The head of a lamp rolls about its hollow neck on a fixed stem. Design the piece that closes the neck and forms the bearing. Datum: the neck's end face, on its axis.

The neck is 38 mm across outside and 34 mm inside. Two 6 mm bosses for 2.9 mm screws come down inside it, 13 mm either side of the axis and 6 mm in; their faces are 1.5 mm above the axis.

The stem's 19 mm body ends 6 mm in front of the datum. Then come a collar, 14.4 mm across, which ends 2 mm in front of the datum, and a 12 mm spigot. A lug 30 degrees wide stands on the collar, out to 9.3 mm radius, and ends 2.3 mm in front of the datum. With the head upright, in the middle of its roll, the lug points straight sideways, toward one of the bosses. A clip on the spigot, 13.4 mm inside the datum, holds two 0.5 mm shims and a wave washer that needs 0.9 mm and presses with 180 N.

Roll must stop at 135 degrees each way, against 1 N m. Head and hand bend the bearing with 3 N m. Visible, indoors, 20,000 a year.

It is a bearing, a stop and a visible end piece together, so I die cast it in zinc, drill it, tumble it and chrome it.

The outer disc is 37 mm across, just inside the neck's outline, and 5.5 mm thick, which leaves about 0.5 mm to the stem's body. A hub runs 11.5 mm into the neck: 13.4 less the 1.9 mm of washers. The bore is cast undersize and drilled to 12.3 mm, straight, for the 12 mm spigot.

A recess 3.5 mm deep in the front takes the collar and its lug. A block 60 degrees wide stays standing in it. With the 30 degree lug that leaves 270 degrees, or 135 each way. The lug meets it over 1.75 × 3.2 mm at about 8.4 mm radius, where 1 N m is 119 N, or 21 MPa.

Two flat ears, 3 mm thick, lie against the bosses. Their 3.2 mm holes run across the casting's draw, so they are drilled.

CAD program (FreeCAD, mm):

```python
"""Neck cap."""

import math
import FreeCAD as App
import Part
from FreeCAD import Vector

DRAFT = 1

STEM_D = 19
CAP_D = 37
CAP_T = 5.5
COLLAR_D = 14.4
COLLAR_L = 3.5
CAP_BORE = 12.3
CAP_HUB = 11.5
ROLL = 135
LUG = 30
EAR_T, EAR_X, EAR_Y = 3, 6, 13  # the cap's ears
CLEAR = 3.2


def fillet_rim(shape, z, radius):
    """Fillet the circular edge centred on the axis at height z."""
    centre = Vector(0, 0, z)
    edges = [e for e in shape.Edges if e.CenterOfMass.distanceToPoint(centre) < 1e-3]
    return shape.makeFillet(radius, edges)


def neck_cap_blank():
    """Drawn along z, which is the neck's axis; its ears lie along x."""
    block = math.radians(180 - ROLL - LUG / 2)
    points = [(0, -CAP_T), (13, -CAP_T), (CAP_D / 2 - 0.1, -2.5), (CAP_D / 2, 0), (8.4, 0), (8.2, CAP_HUB), (0, CAP_HUB)]
    profile = Part.makePolygon([Vector(x, 0, z) for x, z in points + points[:1]])
    body = Part.Face(profile).revolve(Vector(0, 0, 0), Vector(0, 0, 1), 360)
    body = fillet_rim(body, -CAP_T, 8)
    body = fillet_rim(body, -2.5, 2)

    # the ears' corner arcs keep their centres as the outline narrows
    corner = 0.8
    ear_h = CAP_HUB - 1
    x = (2 * EAR_Y + 7) / 2 - corner
    y = EAR_T / 2 - corner
    centres = Part.makePolygon(
        [Vector(-x, -y, 0), Vector(x, -y, 0), Vector(x, y, 0), Vector(-x, y, 0), Vector(-x, -y, 0)]
    )
    ear_foot = centres.makeOffset2D(corner)
    ear_top = centres.makeOffset2D(corner - ear_h * math.tan(math.radians(0.6)))
    ear_top.translate(Vector(0, 0, ear_h))
    ears = Part.makeLoft([ear_foot, ear_top], True, True)

    # for the roll stop's lug
    base = Vector(0, 0, -CAP_T)
    reach = 12
    draft = math.tan(math.radians(DRAFT))

    def wedge_outline(height):
        tip = height * draft / math.sin(block)
        side = (reach + tip) * math.tan(block)
        z = height - CAP_T
        return Part.makePolygon(
            [Vector(tip, 0, z), Vector(-reach, side, z), Vector(-reach, -side, z), Vector(tip, 0, z)]
        )

    wedge = Part.makeLoft([wedge_outline(0), wedge_outline(COLLAR_L + 1)], True, True)
    core_r = COLLAR_D / 2 + 0.35
    core = Part.makeCone(core_r, core_r - COLLAR_L * draft, COLLAR_L, base)
    race_r = STEM_D / 2 + 0.25
    race = Part.makeCone(race_r, race_r - COLLAR_L * draft, COLLAR_L, base).cut(wedge).fuse(core)
    return body.fuse(ears).cut(race)


bore = Part.makeCylinder(CAP_BORE / 2, CAP_T + CAP_HUB, Vector(0, 0, -CAP_T))
ear_holes = [
    Part.makeCylinder(CLEAR / 2, 2 * EAR_T, Vector(x, -EAR_T, EAR_X), Vector(0, 1, 0))
    for x in (EAR_Y, -EAR_Y)
]

result = neck_cap_blank().cut(bore).cut(ear_holes).removeSplitter()
Part.show(result)
```
